A drone's leg plugs into this part under the hub. Measure outward along the arm above, and down from the hub's flat underside. Two M3 screws come down through the hub at 25 and 60 mm and stand 7 mm proud; the hub's tongue there is 16 mm wide and ends at 64 mm.

The leg is a straight bar, 9 mm in the vertical plane and 9.5 mm across. It rises inward at 47° from a foot hole 130 mm out and 97.4 mm down, and ends 124 mm from that hole. A cross hole with an M3 thread lies 113.5 mm up the leg. Landings put 17 N upward on the foot, and broken legs must be quick to change. Rotor blades sweep everything beyond 80 mm at about 17 mm down. The fleet takes 90 a year.

The landing bends the leg with 17 x cos 47° x 102 = 1,180 N mm at the socket's mouth. A pocket 22 mm deep turns that into a couple of at least 54 N, which presses the leg against the mouth's upper lip. That lip is 2.5 mm thick against 1.6 mm for the lower one, and an 11 mm wide gusset carries it into the flange.

The flange is 6 mm thick and as wide as the hub's tongue. It has bores for two brass inserts, so the hub's own screws hold the socket. The pocket gives the leg 0.15 mm on each side and has a chamfered mouth. One cross screw through the cheeks holds the leg.

I print it solid in PETG, flange on the bed. The beads then run round the pocket and tie both lips to the cheeks. The mouth ends about 15 mm short of the blades.

The part in CadQuery (millimetres):

```python
"""Leg socket."""

import math
import cadquery as cq

M3_CLEAR = 3.4
INSERT_D, INSERT_LENGTH = 4.0, 4.0
LEAD_IN = 0.4
SLIP = 0.15  # each side of the leg in its pocket
INNER_BOLT_R = 25.0
OUTER_BOLT_R = 60.0
STRUT_WIDTH, STRUT_DEPTH, STRUT_END = 9.0, 9.5, 124.0  # the leg, and its end from the foot hole
FOOT_RADIUS = 4.6
LEG_BOLT = 113.5
PLATE = 4.0
ARM_BOTTOM = 106.0
HUB_BOTTOM = ARM_BOTTOM - PLATE
LOWER_TIP_R, LOWER_TIP_HALF = 64.0, 8.0
LEG_SLOPE, FOOT_R = 47, 130.0
SOCKET_MOUTH, SOCKET_WALL, SOCKET_LIP, SOCKET_GUSSET = 102.0, 1.6, 2.5, 11.0
FLANGE_FROM, FLANGE = 21.0, 6.0


def sin(degrees):
    return math.sin(math.radians(degrees))


def cos(degrees):
    return math.cos(math.radians(degrees))


def along_leg(length, across=0.0):
    """Radius, and height above the ground, of a point on the leg; length counts from the hole in its foot. The finished part has z = 0 at the hub's underside."""
    return (FOOT_R - length * cos(LEG_SLOPE) + across * sin(LEG_SLOPE), FOOT_RADIUS + length * sin(LEG_SLOPE) + across * cos(LEG_SLOPE))


under, over = (STRUT_WIDTH / 2 + SLIP + wall for wall in (SOCKET_WALL, SOCKET_LIP))


def reaching(z, across):
    return along_leg((z - FOOT_RADIUS - across * cos(LEG_SLOPE)) / sin(LEG_SLOPE), across)


def profile(corners, half):
    """A prism through (r, z) or (r, z, corner radius), reaching half to each side of y = 0."""
    body = (
        cq.Workplane("XZ", origin=(0, half, 0))
        .polyline([(r, z - HUB_BOTTOM) for r, z, *_ in corners])
        .close()
        .extrude(2 * half)
    )
    for r, z, *radius in corners:
        if radius:
            corner = cq.selectors.NearestToPointSelector((r, 0, z - HUB_BOTTOM))
            body = body.edges(corner).fillet(radius[0])
    return body


flange_z, tip_r = HUB_BOTTOM - FLANGE, LOWER_TIP_R
side = profile([(*along_leg(SOCKET_MOUTH, -under), 1), (*along_leg(SOCKET_MOUTH, over), 1), (*reaching(flange_z, over), 2), (tip_r, flange_z),
                (tip_r, HUB_BOTTOM), (FLANGE_FROM, HUB_BOTTOM), (FLANGE_FROM, flange_z), (*reaching(flange_z, -under), 8)], LOWER_TIP_HALF)
gusset = profile([along_leg(SOCKET_MOUTH + 1, over - 1), along_leg(SOCKET_MOUTH + 1, over), (tip_r, flange_z), reaching(flange_z, over - 1)],
                 SOCKET_GUSSET / 2)
mouth_r, mouth_z = along_leg(SOCKET_MOUTH)
# the leg screw draws the leg flat against the cheek under its head
pocket = (STRUT_DEPTH + 2 * SLIP, STRUT_WIDTH + 2 * SLIP)
mouth = cq.Plane(origin=(mouth_r, -SLIP, mouth_z - HUB_BOTTOM), xDir=(0, 1, 0), normal=(cos(LEG_SLOPE), 0, -sin(LEG_SLOPE)))
bolt_r, bolt_z = along_leg(LEG_BOLT)

leg_pocket = cq.Workplane(mouth).rect(*pocket).extrude(-(STRUT_END - SOCKET_MOUTH))
lead_in = (
    cq.Workplane(mouth)
    .rect(*[size + 2 * LEAD_IN for size in pocket])
    .workplane(offset=-LEAD_IN)
    .rect(*pocket)
    .loft()
)
leg_screw = (
    cq.Workplane("XZ", origin=(bolt_r, LOWER_TIP_HALF, bolt_z - HUB_BOTTOM))
    .circle(M3_CLEAR / 2)
    .extrude(2 * LOWER_TIP_HALF)
)

socket = side.edges("|Z").edges("<X").chamfer(3.5)
socket = socket.edges("|Z").edges(">X").chamfer(1.5)
socket = (
    socket
    # a gusset takes a landing from the mouth's upper lip into the flange
    .union(gusset)
    .cut(leg_pocket)
    .cut(lead_in)
    .cut(leg_screw)
    .copyWorkplane(cq.Workplane("XY"))
    .pushPoints([(INNER_BOLT_R, 0), (OUTER_BOLT_R, 0)])
    .cskHole(INSERT_D, INSERT_D + 0.6, 90, depth=2 * INSERT_LENGTH)  # insert seats
)

result = socket
```
